Please design the removable cover over the front of an engine bay. It sheds rain and bark, and comes off with a square key for access to the cooler.

Datum: the rear face of the front hoop, the centreline, and the tops of the two side rails. The rails' outer faces are 710 mm apart, and each is 25 mm wide. The hood behind starts at 528 mm at the rails' height and leans back by 17 degrees; it has air slots of 9 by 26 mm. A cross bearer stands between the rails from 194 to 389 mm, with its top 25.7 mm above them. It offers M8 threads for two screw locks at 222 mm, 290 mm either side of the centreline. The cooler's shield rises to 22 mm above the rails.

The cover carries only its own weight and what falls on it. It stands in the weather beside engine heat. 15 a year.

The cover must bridge the bay and shut its sides down to the rails, so I fold a flat sheet down along both sides. It is 706 mm wide, 2 mm inside the rails' outer faces on each side. The flanges are 28 mm deep and stand on the rails while the top rests on the bearer. They also stiffen the sides.

The sheet is DC01, 2.28 mm thick, laser-cut, bent twice and powder-coated. Its underside passes nearly 4 mm above the cooler's shield.

It is 523 mm long, which leaves 3 mm to the hoop and 2 mm to the hood's foot, so it lifts straight up. As the hood leans back, the gap at the cover's top is about 10 mm across the whole width. Rain runs down the hood into it, and longer strips of bark get in than through the hood's slots, so as drawn the cover fails to shed them there. Its rear edge must get a push-on EPDM seal with a bulb that stands out about 13 mm and presses on the hood; it lifts off with the cover. Two 9 mm holes take the M8 locks. The ends stay unfolded, which saves two bends. They are the longer edges, but even without the bearer they would sag less than 3 mm under their own weight. With it they overhang by 191 mm at most, and sag less than 2 mm under 50 kg/m² of wet bark. The whole cover weighs about 7 kg, which one person can lift.

CAD program (build123d, mm):

```python
"""Front deck.

x = 0 is its front edge, 3.2 mm behind the front hoop; z = 0 is its top face, 28 mm above the rails.
"""

from build123d import *

T2 = 2.28
T3 = 3.04
T5 = 4.76
T6 = 6.35
T10 = 9.53
T13 = 12.7
BEND_R = {T2: 2.5, T3: 4, T5: 6, T6: 10, T10: 24, T13: 25}  # inside radius for each sheet
CLEAR = {3: 3.4, 4: 4.5, 6: 6.6, 8: 9, 10: 11, 12: 13.5, 16: 17.5, 20: 22}
RIVET_NUT, SINK = {4: (6, 9), 6: (9, 13), 8: (11, 16), 10: (13, 20)}, 0.5  # by thread: hole, length as set; countersunk head
Y = Vector(0, 1, 0)
Z = Vector(0, 0, 1)
SIDES = (-1, 1)  # left, right
DECK_RISE, DECK_HALF = 28, 353
DECK_X = ((54, 577), (881, 1666))
BEARER_X = (245, 1340)
BEARER_LOCK = 28
LOCK_Y = 290
FENCE_SCREW_X = (1360, 1636)
FENCE_SCREW_Z = 11
AERIAL_AT = (1150, 250)


def contour(points):
    """A face from its corners; a third number is that corner's radius."""
    face = Face(Wire.make_polygon([p[:2] for p in points]))
    for x, y, r in (p for p in points if len(p) == 3):
        face = face.fillet_2d(r, [face.vertices().sort_by_distance((x, y, 0))[0]])
    return face


def folded(path, t, r=None):
    """The section of a bent sheet that lies to the left of path."""
    r = r or BEND_R[t]
    legs = [(Vector(b) - Vector(a)).normalized() for a, b in zip(path, path[1:])]
    near, far = [], []
    for point, a, b in zip(path, [legs[0], *legs], [*legs, legs[-1]]):
        shifted = Vector(point) + Z.cross(a + b) * (t / (1 + a.dot(b)))
        turn = a.cross(b).Z
        radii = [] if abs(turn) < 1e-6 else [r + t, r][:: 1 if turn > 0 else -1]
        near.append((*point, *radii[:1]))
        far.append((shifted.X, shifted.Y, *radii[1:]))
    return contour(near + far[::-1])


def rod(start, way, d, length, mode=Mode.ADD):
    """A cylinder in the open part."""
    add(Solid.make_cylinder(d / 2, length, Plane(start, z_dir=way)), mode=mode)


def drill(holes):
    """Holes in the open part, each (mouth, direction, diameter, depth)."""
    add([Solid.make_cylinder(d / 2, depth, Plane(mouth, z_dir=way)) for mouth, way, d, depth in holes], mode=Mode.SUBTRACT)


def nut_seats(seats):
    """Countersunk holes for rivet nuts in the open part, each (mouth, direction, thread, wall)."""
    for mouth, way, d, wall in seats:
        r = RIVET_NUT[d][0] / 2
        rod(mouth, way, 2 * r, wall, Mode.SUBTRACT)
        add(Solid.make_cone(r + SINK, r, SINK, Plane(mouth, z_dir=way)), mode=Mode.SUBTRACT)


def prism(face, plane, start, end, mode=Mode.ADD):
    """A face laid on a plane and extruded between two offsets in the open part."""
    extrude(plane.offset(start) * face, amount=end - start, dir=plane.z_dir, mode=mode)


bay = 0

start, end = DECK_X[bay]
with BuildPart() as part:
    prism(folded([(DECK_HALF, -DECK_RISE), (DECK_HALF, 0), (-DECK_HALF, 0), (-DECK_HALF, -DECK_RISE)], T2), Plane.YZ, 0, end - start)
    drill([((BEARER_X[bay] + BEARER_LOCK - start, s * LOCK_Y, 0), -Z, CLEAR[8], T2) for s in SIDES])
    if bay:
        drill([((AERIAL_AT[0] - start, AERIAL_AT[1], 0), -Z, CLEAR[16], T2)])
        nut_seats([((x - start, DECK_HALF, FENCE_SCREW_Z - DECK_RISE), -Y, 4, T2) for x in FENCE_SCREW_X])

result = part.part
```
